- Joins a mower's knife bar to the engine's vertical crankshaft. Speed 3,000 rpm, torque 14 N m at most, with knocks from stones.
- Datum: the crankshaft's shoulder; z up.
- A belt pulley fills the shaft from z = 0 to -26.
- Shaft: 25 mm diameter, ending at z = -66, with an M10 thread in its end.
- Key: 8 × 7 mm, sunk 4 mm in the shaft, from z = -5 to -55; shared with the pulley.
- A guard plate at z = -42 to -44 has a 46 mm hole round the shaft.
- Knife bar: 56 mm wide, top face at z = -68. It has a centre hole for the M10 bolt and two 9 mm holes at 31 mm from the axis.
- Wet grass and grit; 600 a year.

The hub fills the room from pulley to bar: 42 mm long. It ends 2 mm below the shaft, so the centre bolt clamps bar, hub and pulley against the shoulder instead of bottoming on the shaft.

Its neck is 42 mm in diameter and passes the guard's hole with 2 mm all round. Below the guard it widens to a flange 84 mm across and 10 mm thick, which backs the bar and takes two M8 threads at 31 mm from the axis.

About 29 mm of the key lies in the hub. At 14 N m it carries 14 / 0.0125 = 1,120 N, or 15 MPa on 25 × 3 mm of straight flank. That leaves room for knocks.

I turn it from C45, so bore and flange face run true, then broach the keyway. It is zinc plated.

The model, in CadQuery:

```python
"""Cutter hub. z = 0 is the flange's lower face, 68 mm below the crankshaft's shoulder; z up."""

import cadquery as cq

SHAFT_D = 25
KEY_W = 8
KEYWAY_TO = 15.8
CUTTER_HUB_D, CUTTER_HUB_L, CUTTER_FLANGE_D, CUTTER_FLANGE_T, CUTTER_BOLT_X = 42, 42, 84, 10, 31

hub = (
    cq.Workplane("XY")
    .circle(CUTTER_FLANGE_D / 2)
    .extrude(CUTTER_FLANGE_T)
    .union(cq.Workplane("XY").circle(CUTTER_HUB_D / 2).extrude(CUTTER_HUB_L))
    .faces(">Z")
    .workplane(origin=(0, 0, 0))
    .hole(SHAFT_D)
    .faces(">Z")
    .edges(cq.selectors.RadiusNthSelector(0))
    .chamfer(0.5)
)

keyway = cq.Workplane("XY").box(KEYWAY_TO, KEY_W, CUTTER_HUB_L, centered=(False, True, False))

result = (
    hub.cut(keyway)
    .faces("<Z")
    .workplane(origin=(0, 0, 0))
    .pushPoints([(CUTTER_BOLT_X, 0), (-CUTTER_BOLT_X, 0)])
    .hole(8)  # M8
)
```
